While a robot swings a 25 kg sack through the air, a plate holds it down from above onto the gripper's fingers.

- It hangs under the yoke of a guided air cylinder: a flat face 116 × 48 mm with four M6 threads at ±20 mm along the long side and ±16 mm along the short side.
- It moves 100 mm down at 300 mm/s and presses with up to 750 N.
- Free space around the yoke's centre: 430 mm along its long side and 500 mm across.
- Sacks are up to 400 mm wide in the first direction and 600 mm long in the other. They are soft and must not be cut or marked.
- Salt dust, washing down.
- Production: 400 a year.

The force should spread over most of the sack, with no sharp edge on it. A plate of 330 × 400 mm brings 750 N down to less than 0.006 MPa. It is laser-cut from 3.04 mm stainless 316, which needs no paint that could flake onto the sacks.

The yoke is only 48 mm wide in the long direction, so the plate overhangs by 176 mm at each end. I bend the two 400 mm edges up by 20 mm. These rims make the plate about 16 times as stiff along its length as a flat sheet. At the yoke's edge the overhang's moment is 29 N m and the stress about 40 MPa.

The bends also turn the long edges away from the sack, with an outer radius of 6 mm. The short ends stay flat, and a 600 mm sack reaches 100 mm past each of them, so their lower edges press into it. Square edges can cut or mark the sack there, and deburring alone doesn't cure that. I therefore give both lower edges a radius of 2 mm, which runs on round the bends and up the rims, and have them polished smooth.

Four 6.6 mm holes match the yoke. They take low button-head screws from below, which don't dig into the sack.

The part in CadQuery (millimetres):

```python
"""Press plate."""

import cadquery as cq

CLEAR = {3: 3.4, 4: 4.5, 5: 5.5, 6: 6.6, 8: 9, 10: 11, 12: 13.5, 16: 17.5, 24: 26}
STRAP = 3.04
PRESS_PLATE = (330, 400, 20)
PRESS_EDGE = 2  # radius of the flat ends' lower edges, which press into the sack; polished smooth


def four(x, y):
    return [(x, y), (-x, y), (-x, -y), (x, -y)]


def channel_section(half, high, thick):
    """Section of a bent channel that stands on y = 0."""
    bend = 2 * thick
    return (
        cq.Workplane("XZ")
        .moveTo(-half, high)
        .lineTo(-half, bend)
        .tangentArcPoint((bend, -bend))
        .lineTo(half - bend, 0)
        .tangentArcPoint((bend, bend))
        .lineTo(half, high)
        .lineTo(half - thick, high)
        .lineTo(half - thick, bend)
        .tangentArcPoint((-thick, -thick))
        .lineTo(bend - half, thick)
        .tangentArcPoint((-thick, thick))
        .lineTo(thick - half, high)
        .close()
    )


YOKE_SCREWS = four(20, 16)

wide, long, rim = PRESS_PLATE
plate = channel_section(wide / 2, rim, STRAP).extrude(long / 2, both=True)
plate = plate.faces("<Z").edges("|X").fillet(PRESS_EDGE)  # runs on round the bends and up the rims
plate = plate.cut(cq.Workplane("XY").pushPoints(YOKE_SCREWS).circle(CLEAR[6] / 2).extrude(STRAP))

result = plate
```
